The welded steel stand of a large robot arm needs an upper plate on which the arm's base is bolted. Take the arm's vertical axis as datum. The base has four feet, 124 mm across, at radius 420 mm and at 51°, 129°, 231° and 309°. Each is held by two M24 screws, 30 mm to either side of the foot's centre line, which reach 25 mm below the foot. Two 16 mm dowels stand at radius 462 mm, at 51° and 231°. Below lies the stand's lid, a 20 mm steel ring of 900 mm outside and 460 mm inside, on a tube of 900 mm with a 12 mm wall; the plate is welded to the lid. Cables hang through the middle. The arm's overturning moment of about 28 kN m pulls on a foot with up to 28 kN. All four feet must rest in one plane after welding. The stand is painted, and 200 are built a year.

The plate must give eight M24 screws enough thread and stay flat under the feet although it is welded. I choose S235, which welds to the lid without preheating, and cut it by plasma.

The outline is a belt round four 85 mm corner radii centred on the feet, about 699 × 823 mm. The screws stand close inside the tube's wall, so their pull goes almost straight down into it. The 500 mm opening leaves a 20 mm ledge on the lid for an inner weld.

Welding will warp the plate. It is therefore 32 mm thick, and four seats of 180 mm are faced 2 mm deep in one setting once the stand is welded. That leaves 30 mm for the M24 threads, 5 mm more than the screws reach. But a tap's lead takes up to 9 mm, so holes that ended on the lid would be sure of only 21 mm of full thread, 4 mm too little. The 21 mm tapping drill therefore goes on 10 mm into the 20 mm lid, and the tap follows it by 9 mm, which makes the thread full through all 30 mm. I ask the lid's designer for these eight blind holes, drilled through the plate after welding; the drill's point takes 6 mm more, and the lid stays closed beneath. A seat is 56 mm wider than a foot, so the base can be shifted while it is set down. It also reaches 5 mm past the plate's rounded corner, so the facing takes away the chamfer there and would leave a sharp rim; this is broken by 0.3 mm again after the facing. The threads and dowel holes are made in the same state, so weld shrinkage does not move them. Four 9 mm holes lie on a 600 mm circle. They can hold the loose plate on a table, but the lid closes them once it is welded on; for the facing, the stand itself is clamped.

The part in FreeCAD (millimetres):

```python
"""Top plate."""

import math
import FreeCAD as App
import Part
from FreeCAD import Vector

BREAK = 0.3  # on cut edges that a hand meets
TOP_T = 30
TOP_BORE = 500
TOP_CORNER = 85
TOP_STOCK, TOP_SEAT_D = 2, 180  # the top plate is so much thicker between the seats of the feet, which are faced to one plane after welding
FOOT_ANGLES = (51, 129, 231, 309)
FOOT_OUT = 420
FOOT_SCREWS = 30


def polar(r, angle, z=0):
    return Vector(r * math.cos(math.radians(angle)), r * math.sin(math.radians(angle)), z)


def holes(points, d):
    """Drills for holes right through the plate."""
    return [Part.makeCylinder(d / 2, TOP_T + TOP_STOCK, p + Vector(0, 0, -TOP_T)) for p in points]


def broken(plate):
    """Breaks the edges round both faces of a plate."""
    box = plate.BoundBox
    edges = [e for e in plate.Edges if min(abs(e.CenterOfMass.z - z) for z in (box.ZMin, box.ZMax)) < 0.01]
    return plate.makeChamfer(BREAK, edges)


def outline(z, inset=0):
    """The wire round the four corners, at this height."""
    r = TOP_CORNER - inset
    corners = [[polar(FOOT_OUT, a, z) + polar(r, 90 * k + turn) for turn in (0, 45, 90)] for k, a in enumerate(FOOT_ANGLES)]
    edges = []
    for k, corner in enumerate(corners):
        edges.append(Part.Arc(*corner).toShape())
        edges.append(Part.LineSegment(corner[2], corners[(k + 1) % len(corners)][0]).toShape())
    return Part.Wire(edges)


FEET = [polar(FOOT_OUT, a) for a in FOOT_ANGLES]
FOOT_HOLES = [polar(FOOT_OUT, a) + polar(v, a + 90) for a in FOOT_ANGLES for v in (-FOOT_SCREWS, FOOT_SCREWS)]
FOOT_DOWELS = [polar(FOOT_OUT + 42, a) for a in FOOT_ANGLES[::2]]
TOP_CLAMPS = [polar((TOP_BORE + 100) / 2, a) for a in FOOT_ANGLES]  # holes to screw the loose plate to a table; the lid closes them once it is welded on

plate = Part.Face(outline(-TOP_T)).extrude(Vector(0, 0, TOP_T + TOP_STOCK))
plate = plate.cut(holes([Vector(0, 0, 0)], TOP_BORE)[0])
plate = broken(plate)

# the seats; they reach past the rounded corners, whose rim is broken again at their level
rim = Part.makeLoft([outline(z, BREAK + z) for z in (-2, 0)], True, True)
for foot in FEET:
    seat = Part.makeCylinder(TOP_SEAT_D / 2, TOP_STOCK + 1, foot + Vector(0, 0, -1))
    plate = plate.cut(seat.cut(rim))

drills = holes(TOP_CLAMPS, 9)
drills += holes(FOOT_HOLES, 24)  # M24, made after welding: the drill goes on 10 into the lid, and the tap 9
drills += holes(FOOT_DOWELS, 16)
for drill in drills:
    plate = plate.cut(drill)

result = plate.removeSplitter()
Part.show(result)
```
